A sheet housing on top of a truck's mast holds a camera that looks at the ceiling, a radio and a horn. Fitters open it from above. Datum: truck midline, and the hinge line, measured forwards.

- The housing's rim is level, 1.9 mm thick, 834 wide, with its front at 166.5. Both front corners are cut off by 119 x 119; the bends have an outer radius of 3.9.
- A fixed strip lies behind the hinge line, starting 0.5 behind it.
- Two surface hinges sit at ±184. Each moving leaf has two M5 countersunk screws, at ±15 from its middle and 16 forward.
- Camera with its light: 64 wide, from 19.5 to 131.5 forward, its top 3 mm below the rim. Its view must stay open.
- It opens by hand, right over, until it lies on the tops of the mast's rails. These start 80.5 behind the hinge line, from ±373.7 outwards, and stand 20 above the rim.
- The lift's two rod heads rise between the rails, at ±225 and 126.5 behind the hinge line. With the forks over about 1,550 they pass the rails' tops, and end 29.5 above them.
- Dust, no rain; 150 a year.

It lies on a rim that already has the right shape, so the lid can be one flat plate with no folded edge. To stay flat without one I make it 3.04 mm thick, laser cut from S235. It weighs about 2.7 kg, easy to lift with one hand.

The outline follows the housing, cut corners included, with R3.9 to match the bends, so no edge stands out. The rear edge stops 0.5 mm in front of the hinge line, which leaves 1 mm to the fixed strip.

A 76 x 122 mm opening frees the camera and its light by 5 to 6 mm all round. The camera ends below the plate, so the lid swings clear of it. Four 6.4 mm holes take self-clinching M5 nuts for the hinge leaves; the screws then go in from above, with no loose nut inside the housing. These nuts are why the sheet is S235, which runs up to about 150 HB: they need 150 at most, or they may not seat and then turn with the screw. S355 runs from about 140 to 190 HB, so it can be too hard for them, and at the same thickness it is no stiffer and no lighter. Opened, it is still 767 mm wide where it meets the mast's rails, so it rests on both. That holds only with the forks below 1,550 mm: higher up, the rod heads stand where the lid would lie, and push it up. So the forks are lowered and the truck is switched off before the lid is opened.

The model, in CadQuery:

```python
"""Lid, where it lies on the truck: x = 0 is the midline, the hinge line is at y = -80.5, forwards is -y, and z is the height above the floor."""

import cadquery as cq

T2 = 1.9
T3 = 3.04  # S235: S355 can be too hard for the self-clinching nuts
CLINCH = {4: (5.4, 7.9), 5: (6.4, 8.7)}  # hole and body of self-clinching nuts
SIDES = (1, -1)  # right, left
RAIL_X = 415
RAIL_DEEP = 107.95
HEAD_X = RAIL_X + 2
HEAD_Y = -247
HEAD_CORNER = 119
HEAD_TOP = 1938


def both_sides(half):
    """A path from the left rear round the front to the right rear, from its right half."""
    return [(-x, y) for x, y in half[::-1]] + half


def grid(w, h, centre=(0, 0)):
    return [(centre[0] + i * w / 2, centre[1] + k * h / 2) for i in SIDES for k in SIDES]


HEAD_PATH = both_sides([(HEAD_X - HEAD_CORNER, HEAD_Y), (HEAD_X, HEAD_Y + HEAD_CORNER), (HEAD_X, RAIL_DEEP)])
HINGE_X = 184
HINGE_Y = -80.5
HINGE_HOLES = (30, 32)
HINGE_SCREWS = [p for s in SIDES for p in grid(*HINGE_HOLES, (s * HINGE_X, HINGE_Y))]
LID_OPENING = (-38, 38, -217, -95)


def make_lid():
    flat = cq.Workplane("XY", origin=(0, 0, HEAD_TOP))
    x0, x1, y0, y1 = LID_OPENING
    window = (
        flat.center((x0 + x1) / 2, (y0 + y1) / 2)
        .rect(x1 - x0, y1 - y0)
        .extrude(T3)
        .edges("|Z")
        .fillet(4)
    )
    holes = (
        flat.pushPoints([p for p in HINGE_SCREWS if p[1] < HINGE_Y])
        .circle(CLINCH[5][0] / 2)
        .extrude(T3)
    )
    return (
        flat.polyline([(x, min(y, HINGE_Y - 0.5)) for x, y in HEAD_PATH])
        .close()
        .extrude(T3)
        .edges("|Z")
        .fillet(2 + T2)
        .cut(window)
        .cut(holes)
    )


result = make_lid()
```
